- Holds a small water pump down in its cradle.
- Pump: round, 12 mm across, 12 g, lying flat. Its axis is the datum.
- Cradle below: supports the lower half. Beside it stand two bosses for 2.9 mm tapping screws, 10.5 mm either side of the axis, their tops 1.5 mm above it.
- End stops already keep the pump from sliding far; it must not turn or rattle.
- The plain barrel is 24 mm long and ends in a square pump head; the bosses stand 6 mm from that head.
- A battery stands 15 mm from the axis on one side.
- Load: about 9 N upward when the robot's rope catches a fall.
- 50,000 a year.

A plain arch over the barrel, lined with a strip of foam, is enough. It is moulded in ABS with the core rising into it.

The bore is 13.2 mm on a 12 mm pump. A 1 mm strip of soft closed-cell foam, 7 mm wide and 10 mm long round the arch, is glued under the crown, where the 0.6 mm gap squeezes it by 40%. A bare bore of 11.94 mm, with the feet screwed down on their bosses, would pinch the barrel by only 0.03 mm. Pump, bosses and arch each vary by more than that, so many pumps would be loose and could turn and rattle.

The arch is 1.5 mm thick and 8 mm wide, which keeps it 2 mm clear of the square head.

Its feet are 2 mm thick with 3.2 mm holes at ±10.5 mm, and they start 1.5 mm above the axis, right on the boss tops. Rounded ends bring the overall length to 29 mm, so the battery side keeps 0.5 mm. A 5.5 mm screw head clears the arch by 0.4 mm. Each screw sees under 5 N in a fall.

CAD program (FreeCAD, mm):

```python
"""Pump saddle. Its origin is the pump's axis. With the cradle and the end stops it shuts the pump in."""

import math

import FreeCAD as App
import Part
from FreeCAD import Vector

WALL = 2
DRAFT = 1
CLEAR = 3.2
PUMP_D = 12
SADDLE_EAR = 10.5
SADDLE_W = 8
STRIP_FITTED = 0.6  # a 1 mm strip of soft foam, glued under the crown after moulding; it is left off here
SADDLE_BORE = PUMP_D + 2 * STRIP_FITTED
SADDLE_FOOT = 1.5


def rod(start, way, d, length):
    return Part.makeCylinder(d / 2, length, start, way)


def pin(at, d, z0, z1):
    return rod(Vector(at[0], at[1], min(z0, z1)), Vector(0, 0, 1), d, abs(z1 - z0))


def drafted_slot(spacing, width, z, height, draft):
    """An upright slot that narrows towards its top."""
    x = spacing / 2
    r0 = width / 2
    r1 = r0 - height * math.tan(math.radians(draft))
    side = Part.makePolygon([
        Vector(-x, -r0, z),
        Vector(-x, r0, z),
        Vector(-x, r1, z + height),
        Vector(-x, -r1, z + height),
        Vector(-x, -r0, z),
    ])
    middle = Part.Face(side).extrude(Vector(spacing, 0, 0))
    ends = []
    for cx, turn in ((-x, 90), (x, -90)):
        centre = Vector(cx, 0, z)
        end = Part.makeCone(r0, r1, height, centre, Vector(0, 0, 1), 180)
        end.rotate(centre, Vector(0, 0, 1), turn)
        ends.append(end)
    return middle.multiFuse(ends).removeSplitter()


back = Vector(0, -SADDLE_W, 0)
along = Vector(0, 1, 0)
ear_l = 2 * SADDLE_EAR + SADDLE_W + 2

saddle = rod(back, along, SADDLE_BORE + 3, 2 * SADDLE_W)
saddle = saddle.fuse(Part.makeBox(ear_l, 2 * SADDLE_W, WALL, Vector(-ear_l / 2, -SADDLE_W, SADDLE_FOOT)))
saddle = saddle.cut(rod(back, along, SADDLE_BORE, 2 * SADDLE_W))
saddle = saddle.common(drafted_slot(2 * SADDLE_EAR, SADDLE_W, SADDLE_FOOT, PUMP_D, DRAFT))
saddle = saddle.cut([pin((x, 0), CLEAR, SADDLE_FOOT, PUMP_D) for x in (-SADDLE_EAR, SADDLE_EAR)])

result = saddle.removeSplitter()
Part.show(result)
```
